This hub closes the back of a rotating underwater camera and carries it on a fixed hollow spindle. 150 a year, 40 m of water, gritty.

Heights are from the camera's mounting face. The spindle has a 44 mm foot up to 25.5, a hard 22 mm seal land to 31.5, and is 20 mm from 32.5 to 67.5. The fixed base surrounds it with a 44 mm bore that ends at 47.5. The camera's barrel, 89 across, starts at 59.5, with a 70 mm mouth 6.3 deep and six M3 threads on an 81 circle. Inside, a bracket stands on three feet at height 65.5, radius 28, at 60, 130 and 215°, held by M3 screws from above. A fixed gear of radius 17.6 starts at 69.5; its pinion is at 270°.

The turning part weighs 2 kg, centred near 130. Allow 3 g.

The overhang sets the bearing spacing. A 41 mm nose reaches down into the base's bore, 1.5 clear all round, so two 6804 bearings stand 28.5 apart. At 3 g the front one then carries 59 × (65 + 28.5) / 28.5 = 194 N.

The nose's mouth holds a 22 × 32 × 5 pressure seal. Water at 0.4 MPa pushes on it with 0.4 × π × (16² - 11²) = 170 N, so a thin collar between seal and bearing backs it, 0.3 clear of the spindle.

I turn the hub from 6061-T6 so that seal seat, bearing bore and spigot share one axis, then anodise it. The spigot fits the barrel's mouth and carries a 2 mm O-ring. Six slots, open at the rim, seat the M3 heads and leave 5.5 under them. The front face, at 68, has three M2.5 threads for a bearing retainer, at 0, 95 and 180°, away from the pinion.

The model, in build123d:

```python
"""Pan hub."""

from functools import cache
from math import acos, cos, radians, sin, tan
from build123d import *

FLANGE_R = 45
LIFT_SHAFT_D = 14
BARREL_R = 44.5
HUB_BACK, HUB_JOINT, HUB_SPIGOT, HUB_FACE, HUB_CIRCLE, HUB_SEAT, MOUTH_R = 48, 59.5, 65.5, 68, 40.5, 54, 35
PAN_BEARINGS = (32.5, 61)
HUB_NOSE, HUB_NOSE_R = 26, 20.5
LEG_CIRCLE, LEG_ANGLES, RETAINER_CIRCLE, RETAINER_ANGLES = 28, (60, 130, 215), 21, (0, 95, 180)
SHAFT_SEALS = {"tilt": (11, 17, 4), "lift": (LIFT_SHAFT_D, 22, 4), "pan": (22, 32, 5), "wheel": (2 * FLANGE_R, 100, 4)}  # pressure seals: shaft, seat, width
PITCH = {1.6: 0.35, 2: 0.4, 2.5: 0.45, 3: 0.5, 4: 0.7, 5: 0.8, 6: 1, 8: 1, 12: 1.5}  # M8 and M12 are fine threads
CLEAR = {1.6: 1.8, 2: 2.4, 2.5: 2.9, 3: 3.4, 4: 4.5, 5: 5.5, 6: 6.6, 8: 9}
BEARING_PRESS = 0.005
Z = Vector(0, 0, 1)
CUT = Mode.SUBTRACT


def polar(radius, angles):
    return [(radius * cos(radians(a)), radius * sin(radians(a))) for a in angles]


def around(count, first=0):
    return [first + 360 * k / count for k in range(count)]


def level(z):
    return Plane.XY.offset(z)


def outline(*corners):
    """A face through corners (u, v) or (u, v, fillet radius)."""
    points, stops = [Vector(*c[:2]) for c in corners], []
    for k, (point, corner) in enumerate(zip(points, corners)):
        back, on = (points[k - 1] - point).normalized(), (points[(k + 1) % len(points)] - point).normalized()
        if len(corner) > 2:
            half = acos(back.dot(on)) / 2
            reach, sag = corner[2] / tan(half), corner[2] / sin(half) - corner[2]
            stops.append((point + back * reach, point + (back + on).normalized() * sag, point + on * reach))
        else:
            stops.append((point,))
    edges = []
    for stop, after in zip(stops, stops[1:] + stops[:1]):
        if len(stop) == 3:
            edges.append(Edge.make_three_point_arc(*stop))
        if (after[0] - stop[-1]).length > 1e-6:
            edges.append(Edge.make_line(stop[-1], after[0]))
    face = Face(Wire(edges))
    return face if face.normal_at().Z > 0 else -face


def turned(*corners):
    """The half section of a turned piece about Z, from corners (r, z) or (r, z, chamfer)."""
    points, section = [Vector(*c[:2]) for c in corners], []
    for k, (point, corner) in enumerate(zip(points, corners)):
        ends = (points[k - 1], points[(k + 1) % len(points)])
        section += [point + (end - point).normalized() * corner[2] for end in ends] if len(corner) > 2 else [point]
    return Plane.XZ * outline(*[(p.X, p.Y) for p in section])


def seal_groove(radius, z, cord):
    """Corners of a static O-ring's groove in a shaft, rising: 25% squeeze, less the fit's clearance."""
    half, root = 0.7 * cord, radius - 0.75 * cord
    return [(radius, z - half), (root, z - half), (root, z + half), (radius, z + half)]


def at_holes(points, way):
    return Locations(*[Plane(p, z_dir=way) for p in points])


def drill(points, way, d, depth, mode=CUT):
    with at_holes(points, way):
        Cylinder(d / 2, depth, align=(Align.CENTER, Align.CENTER, Align.MIN), mode=mode)


def thread_depths(size, grip):
    """Depth of thread and of tap drill for a screw that enters by grip."""
    thread = round(grip + 1.5 * PITCH[size] + 0.05, 1)
    return thread, round(thread + 1.5 * PITCH[size] + 0.15, 1)


def tap(points, way, size, grip):
    """Blind tapped holes."""
    (thread, hole), core = thread_depths(size, grip), (size - PITCH[size]) / 2
    section = turned((0, 0), (size / 2, 0), (size / 2, thread), (core, thread), (core, hole), (0, hole + core * tan(radians(20))))
    with at_holes(points, way):
        add(Solid.revolve(section, 360, Axis.Z), mode=CUT)


def at_z(z, spots):
    return [(x, y, z) for x, y in spots]


HUB_SCREWS = polar(HUB_CIRCLE, around(6))


@cache
def make_pan_hub():
    """Its nose reaches into the camera's base, so that the bearings stand well apart; a collar backs the shaft seal against the water."""
    spigot, (land, seat, width) = MOUTH_R - 0.03, SHAFT_SEALS["pan"]
    with BuildPart() as hub:
        revolve(turned((seat / 2, HUB_NOSE, 0.5), (HUB_NOSE_R, HUB_NOSE, 0.5), (HUB_NOSE_R, HUB_BACK), (BARREL_R, HUB_BACK, 0.6), (BARREL_R, HUB_JOINT, 0.3), (spigot, HUB_JOINT),
                       *seal_groove(spigot, HUB_JOINT + 2.8, 2), (spigot, HUB_SPIGOT, 0.5), (23.8, HUB_SPIGOT), (23.8, HUB_FACE), (16 - BEARING_PRESS, HUB_FACE, 0.3), (16 - BEARING_PRESS, PAN_BEARINGS[0]),
                       (13.5, PAN_BEARINGS[0]), (13.5, PAN_BEARINGS[0] - 0.4), (land / 2 + 0.3, PAN_BEARINGS[0] - 0.4), (land / 2 + 0.3, HUB_NOSE + width), (seat / 2, HUB_NOSE + width)), Axis.Z)
        with BuildSketch(level(HUB_BACK)):
            with PolarLocations(HUB_CIRCLE + 4, 6):
                SlotCenterToCenter(8, 6.5)
        extrude(amount=HUB_SEAT - HUB_BACK, mode=CUT)
        drill(at_z(HUB_SEAT, HUB_SCREWS), Z, CLEAR[3], HUB_JOINT - HUB_SEAT)
        tap(at_z(HUB_FACE, polar(RETAINER_CIRCLE, RETAINER_ANGLES)), -Z, 2.5, 5)
        tap(at_z(HUB_SPIGOT, polar(LEG_CIRCLE, LEG_ANGLES)), -Z, 3, 6.5)
    return hub.part


result = make_pan_hub()
```
